Middle tier of a micro RC servo; carries motor, sensor, gear pins and board. Datum: x from the lead end, y from mid-plane, z from the lower seam; mm.

- Covers: meet it at z 0 and 6.2, outline 14 × 6.2. Pegs of 0.71 at (0.8, −2.3) and (13.2, 2.3); 0.8 screws pass at (0.8, 2.3) and (13.2, −2.3).
- Motor: 4.0 diameter, axis (10.5, 0), front face z 3.0, body below; its nose, 1.5 across, and its pinion, 1.4, go in from below. Its white 0.3 wire rises from a channel in the lower cover and beside the can at (12.5, −0.8).
- Potentiometer: 4.2 × 2, axis (3.3, 0), top z 3.2; a tab 2.5 wide at its foot reaches x 6.7. Its 0.6 shaft turns in this part.
- Gear pins: 0.4 at (9.0, 1.0), 0.5 at (6.3, 0), the latter pushed sideways with up to 5.6 N.
- Gears: from z 4.0 up, to 4.9 across.
- Board: 7.2 × 5 × 0.6, underside z −1.4, from x 1.2; both corners at the lead end are cut off, 1.9 along x and 1.3 along y.
- Lower cover: held on until screwed; window 1.9 wide at x −0.05, upper edge z −2.2; 0.6 lead cores leave through it, tops at z −2.95.
- Dry to damp air. 200,000 a year.

The lower ends of all the gear axes belong in one piece, so a single deck, 0.6 mm thick, holds both pins, the shaft's bore and the motor.

It is moulded in PA6. Walls of 0.5 mm leave 5.2 mm for the 4.9 mm gears. The material swells, so the part is conditioned before gauging.

The motor's collar is 2.3 mm deep and 0.08 mm loose, with four ribs that close to 3.96 mm. They centre the can, and glue fills the space between. Pin seats are 0.01 mm tight; a boss under the deck gives the loaded pin 1.27 mm of hold.

Four pointed pegs grip the board, and fingers above it take the push.

A tongue hangs into the window with a 0.4 mm barb. Latching bends it 0.35 mm over 2.35 mm: 1.5 × 0.5 × 0.35 / 2.35² is nearly 5 % strain, high, but only at assembly. Its tip reaches z −3.1 and squeezes the cores by 0.15 mm.

The part in build123d (millimetres):

```python
"""Middle case. Z counts from 8.3 mm below the lower seam: take off 8.3 for the brief's z. X and Y are the brief's."""

import math
from build123d import *

RUN_PLAY = 0.01
PRESS = 0.01
LENGTH, THICK, CORNER = 14.0, 6.2, 0.5
WALL, INSIDE_R = 0.5, 0.15
DRAFT = 0.5
Z_LOW_SEAM = 8.3
Z_TOP_SEAM = 14.5
SEAM_BREAK = 0.12
LEAD_IN = 0.15
POST_INSET, POST_R = 0.8, 0.8
POST_Y = THICK / 2 - POST_INSET
TOP_SCREW_AT, BOTTOM_SCREW_AT = (POST_INSET, POST_Y), (LENGTH - POST_INSET, -POST_Y)
PEGS_AT = [(POST_INSET, -POST_Y), (LENGTH - POST_INSET, POST_Y)]
POST_HOLE = 0.9
PEG_HOLE = 0.7
CORNER_HOLES = [(TOP_SCREW_AT, POST_HOLE), (BOTTOM_SCREW_AT, POST_HOLE), *[(at, PEG_HOLE) for at in PEGS_AT]]
Z_DECK, DECK_T = 12.1, 0.6
Z_UNDER_DECK = Z_DECK - DECK_T
COLLAR_WALL, COLLAR_BRIDGE, COLLAR_DEEP, GLUE_PLAY = 0.5, 1.4, 2.3, 0.08
COLLAR_RIBS, COLLAR_RIB_D, COLLAR_GRIP = 4, 0.5, 0.04
PINION_WAY = 1.7
BOSS_A_D, BOSS_B_D, REST_D, REST_CUT = 0.8, 1.3, 1.8, 0.2
CLIP_W, CLIP_T, CLIP_GAP, CLIP_ANGLE, Z_CLIP = 0.8, 0.55, 0.28, -18, 5.2
TONGUE_W, TONGUE_T, TONGUE_TIP_T, Z_TONGUE_TIP, BARB, BARB_LAND = 1.7, 0.35, 0.25, 5.2, 0.4, 0.1
Z_WINDOW = 6.1
CATCH_PLAY = 0.15
MESHES = [(0.12, 8, 22, 0.7, 0.015), (0.12, 9, 39, 0.7, 0.02), (0.15, 9, 31, 0.8, 0.02), (0.15, 11, 29, 1.3, 0.015), (0.2, 8, 22, 2.7, 0.02)]
TIER_GAP, THRUST_PLAY, END_PLAY = 0.2, 0.03, 0.1  # a stack floats three thrust plays, so that no two wheels meet
BORE_LEAD_IN = 0.1
CENTRES = [module * (pinion + wheel) / 2 for module, pinion, wheel, *_ in MESHES]
FACES = [mesh[3] for mesh in MESHES]
Z_TIERS = [Z_DECK + TIER_GAP * k + sum(FACES[1:k]) for k in range(1, len(MESHES))]
OUTPUT_AT, MOTOR_AT = (3.3, 0), (10.5, 0)
PIN_B_AT = (OUTPUT_AT[0] + CENTRES[4], 0)
SPAN = math.dist(MOTOR_AT, PIN_B_AT)
PIN_A_ANGLE = math.acos((CENTRES[1] ** 2 + SPAN**2 - CENTRES[0] ** 2) / (2 * CENTRES[1] * SPAN))  # it stands off the middle
PIN_A_AT = (PIN_B_AT[0] + CENTRES[1] * math.cos(PIN_A_ANGLE), CENTRES[1] * math.sin(PIN_A_ANGLE))
PIN_A_D = 0.4
PIN_B_D = 0.5
Z_PIN_A = 11.55
Z_PIN_B = 11.0
PIN_FLOOR = 0.4
DECK_SEAT_LEAD_IN = 0.06
POT_D = 4.2
POT_H = 2.0
POT_TAB_W = 2.5
POT_TAB_REACH = 3.4
POT_PLAY = 0.12
SHAFT_D = 0.6
Z_POT = Z_UNDER_DECK - POT_H
MOTOR_D = 4.0
Z_MOTOR = Z_DECK - 0.8
BOARD_X, BOARD_L, BOARD_W, BOARD_T, Z_BOARD = 1.2, 7.2, 5.0, 0.6, 6.9
BOARD_CUT_X = 1.9
BOARD_CUT_Y = 1.3
RIBS_X, RIB_W, RIB_Y = (3.3, 7.4), 0.7, 2.15
NEST_D, NEST_Y, NEST_GRIP, NEST_POINT = 0.6, 2.15, 0.03, 0.4
CUT_ANGLE = math.atan2(BOARD_CUT_Y, BOARD_CUT_X)
NEST_X = (BOARD_X + BOARD_CUT_X - (BOARD_W / 2 - NEST_Y) / math.tan(CUT_ANGLE) - (NEST_D / 2 - NEST_GRIP) / math.sin(CUT_ANGLE),
          BOARD_X + BOARD_L + NEST_D / 2 - NEST_GRIP)
UP = (Align.CENTER, Align.CENTER, Align.MIN)
DOWN = (Align.CENTER, Align.CENTER, Align.MAX)
FROM_X = (Align.MIN, Align.CENTER)


def level(z):
    return Plane.XY.offset(z)


def polar(r, degrees):
    return r * math.cos(math.radians(degrees)), r * math.sin(math.radians(degrees))


def case_outline(plane, inset=0.0):
    with BuildSketch(plane) as outline:
        with Locations((LENGTH / 2, 0)):
            RectangleRounded(LENGTH - 2 * inset, THICK - 2 * inset, CORNER)
    return outline.sketch


def room_outline(plane, inset=WALL):
    """The inside of a tier, between its four corner posts."""
    with BuildSketch(plane) as outline:
        with Locations((LENGTH / 2, 0)):
            Rectangle(LENGTH - 2 * inset, THICK - 2 * inset)
        with Locations(TOP_SCREW_AT, BOTTOM_SCREW_AT, *PEGS_AT):
            Circle(POST_R, mode=Mode.SUBTRACT)
        fillet(outline.vertices(), INSIDE_R)
    return outline.sketch


with BuildPart() as case:
    extrude(case_outline(level(Z_LOW_SEAM)), Z_TOP_SEAM - Z_LOW_SEAM, taper=DRAFT)
    chamfer(case.edges().group_by(Axis.Z)[-1], SEAM_BREAK)
    # Room below the deck, with the potentiometer's pocket and the motor's collar
    with BuildPart(mode=Mode.SUBTRACT):
        extrude(room_outline(level(Z_LOW_SEAM)), Z_UNDER_DECK - Z_LOW_SEAM, taper=DRAFT)
        with BuildSketch(level(Z_POT)):
            with Locations(OUTPUT_AT):
                Circle(POT_D / 2 + COLLAR_WALL)
            Rectangle(OUTPUT_AT[0] + COLLAR_BRIDGE, THICK, align=FROM_X)
            with Locations(OUTPUT_AT):
                Circle((POT_D + POT_PLAY) / 2, mode=Mode.SUBTRACT)
                Rectangle(POT_TAB_REACH, POT_TAB_W + POT_PLAY, align=FROM_X, mode=Mode.SUBTRACT)
        extrude(amount=POT_H, mode=Mode.SUBTRACT)
        with BuildSketch(level(Z_MOTOR - COLLAR_DEEP)):
            with Locations(MOTOR_AT):
                Circle(MOTOR_D / 2 + COLLAR_WALL)
            with Locations((NEST_X[1], 0)):  # the collar's block takes in the ribs of the board's rear pegs
                Rectangle(LENGTH, THICK, align=FROM_X)
        extrude(amount=Z_UNDER_DECK - Z_MOTOR + COLLAR_DEEP, mode=Mode.SUBTRACT)
    with Locations((*MOTOR_AT, Z_MOTOR)):
        Cylinder((MOTOR_D + GLUE_PLAY) / 2, COLLAR_DEEP, align=DOWN, mode=Mode.SUBTRACT)
        Cylinder(PINION_WAY / 2, Z_DECK - Z_MOTOR, align=UP, mode=Mode.SUBTRACT)
    # Ribs in the collar centre the motor without play; the glue lies between them
    with Locations((*MOTOR_AT, Z_MOTOR - COLLAR_DEEP)):
        with PolarLocations((MOTOR_D - COLLAR_GRIP + COLLAR_RIB_D) / 2, COLLAR_RIBS, start_angle=45):
            Cylinder(COLLAR_RIB_D / 2, COLLAR_DEEP, align=UP)
        Cone(MOTOR_D / 2 + LEAD_IN, MOTOR_D / 2 - COLLAR_GRIP, 2 * LEAD_IN, align=UP, mode=Mode.SUBTRACT)
    # Clip that holds the white motor wire on the can, straight over its channel
    with BuildSketch(Plane((*MOTOR_AT, 0), x_dir=(*polar(1, CLIP_ANGLE), 0), z_dir=(*polar(1, CLIP_ANGLE - 90), 0))):
        inner = MOTOR_D / 2 + CLIP_GAP
        Polygon((inner + LEAD_IN, Z_CLIP), (inner + CLIP_T, Z_CLIP), (inner + CLIP_T, Z_MOTOR), (inner, Z_MOTOR), (inner, Z_CLIP + 2 * LEAD_IN), align=None)
    extrude(amount=CLIP_W / 2, both=True)
    # Tray above the deck, with a rest under each of the three lowest gears
    extrude(room_outline(level(Z_DECK)), Z_TOP_SEAM - Z_DECK, mode=Mode.SUBTRACT)
    z_boss = Z_TIERS[0] - THRUST_PLAY
    for at, d, top in (PIN_A_AT, BOSS_A_D, z_boss), (PIN_B_AT, BOSS_B_D, z_boss), (OUTPUT_AT, REST_D, Z_TIERS[1] - THRUST_PLAY):
        with Locations((*at, Z_DECK)):
            Cylinder(d / 2, top - Z_DECK, align=UP)
    with Locations((OUTPUT_AT[0] + REST_CUT, 0, Z_DECK)):
        Box(REST_D, REST_D, Z_TIERS[1] - Z_DECK, align=(Align.MIN, Align.CENTER, Align.MIN), mode=Mode.SUBTRACT)
    with Locations((*PIN_B_AT, Z_UNDER_DECK)):
        Cylinder(BOSS_B_D / 2, Z_UNDER_DECK - Z_PIN_B + PIN_FLOOR, align=DOWN)
    # Press seats of both pins and the output's lower bearing
    for at, d, z in (PIN_A_AT, PIN_A_D - PRESS, Z_PIN_A), (PIN_B_AT, PIN_B_D - PRESS, Z_PIN_B):
        with Locations((*at, z_boss)):
            Cylinder(d / 2, z_boss - z, align=DOWN, mode=Mode.SUBTRACT)
            Cone(d / 2, d / 2 + DECK_SEAT_LEAD_IN, DECK_SEAT_LEAD_IN, align=DOWN, mode=Mode.SUBTRACT)
    with Locations((*OUTPUT_AT, Z_UNDER_DECK)):
        r = (SHAFT_D + RUN_PLAY) / 2
        Cylinder(r, Z_TIERS[1] - Z_UNDER_DECK, align=UP, mode=Mode.SUBTRACT)
        Cone(r + BORE_LEAD_IN, r, BORE_LEAD_IN, align=UP, mode=Mode.SUBTRACT)
    for at, d in CORNER_HOLES:
        with Locations((*at, Z_LOW_SEAM)):
            Cylinder(d / 2, Z_TOP_SEAM - Z_LOW_SEAM, align=UP, mode=Mode.SUBTRACT)
    for at in PEGS_AT:
        with Locations(Plane((*at, Z_LOW_SEAM)), Plane((*at, Z_TOP_SEAM), z_dir=(0, 0, -1))):
            Cone(PEG_HOLE / 2 + LEAD_IN, PEG_HOLE / 2, LEAD_IN, align=UP, mode=Mode.SUBTRACT)
    # Fingers against which the board is pushed
    with BuildSketch(Plane.YZ.offset(RIBS_X[0] - RIB_W / 2), Plane.YZ.offset(RIBS_X[1] - RIB_W / 2)):
        inner, z_tip = THICK / 2 - WALL, Z_BOARD + BOARD_T
        Polygon((RIB_Y, z_tip), (inner - END_PLAY, z_tip), (inner - END_PLAY, Z_LOW_SEAM), (inner + END_PLAY, Z_LOW_SEAM),
                (inner + END_PLAY, Z_UNDER_DECK), (RIB_Y, Z_UNDER_DECK), align=None)
        mirror(about=Plane.YZ)
    extrude(amount=RIB_W)
    # Four pointed pegs grip the board by its slanting and rear edges, so that it stays put while the cover goes on
    with BuildSketch(level(Z_LOW_SEAM)):
        with Locations(*[(x, NEST_Y) for x in NEST_X]):
            Circle(NEST_D / 2)
            Rectangle(NEST_D, NEST_D, align=(Align.CENTER, Align.MIN))
        mirror(about=Plane.XZ)
    extrude(amount=Z_UNDER_DECK - Z_LOW_SEAM)
    for x in NEST_X:
        with Locations((x, 0, Z_BOARD)), GridLocations(0, 2 * NEST_Y, 1, 2):
            Cylinder(NEST_D / 2, Z_LOW_SEAM - Z_BOARD, align=UP)
            Cone(NEST_D / 2 - LEAD_IN, NEST_D / 2, NEST_POINT, align=DOWN)
    # Latch tongue, tapered from the wall: its barb catches in the lower cover's window, its tip squeezes the lead by a quarter
    with BuildSketch(Plane.XZ):
        z_catch = Z_WINDOW - CATCH_PLAY
        Polygon((0, Z_LOW_SEAM), (0, z_catch), (-BARB, z_catch), (-BARB, z_catch - BARB_LAND), (TONGUE_T - TONGUE_TIP_T, Z_TONGUE_TIP),
                (TONGUE_T, Z_TONGUE_TIP), (WALL, Z_LOW_SEAM), align=None)
    extrude(amount=TONGUE_W / 2, both=True)

result = case.part
```
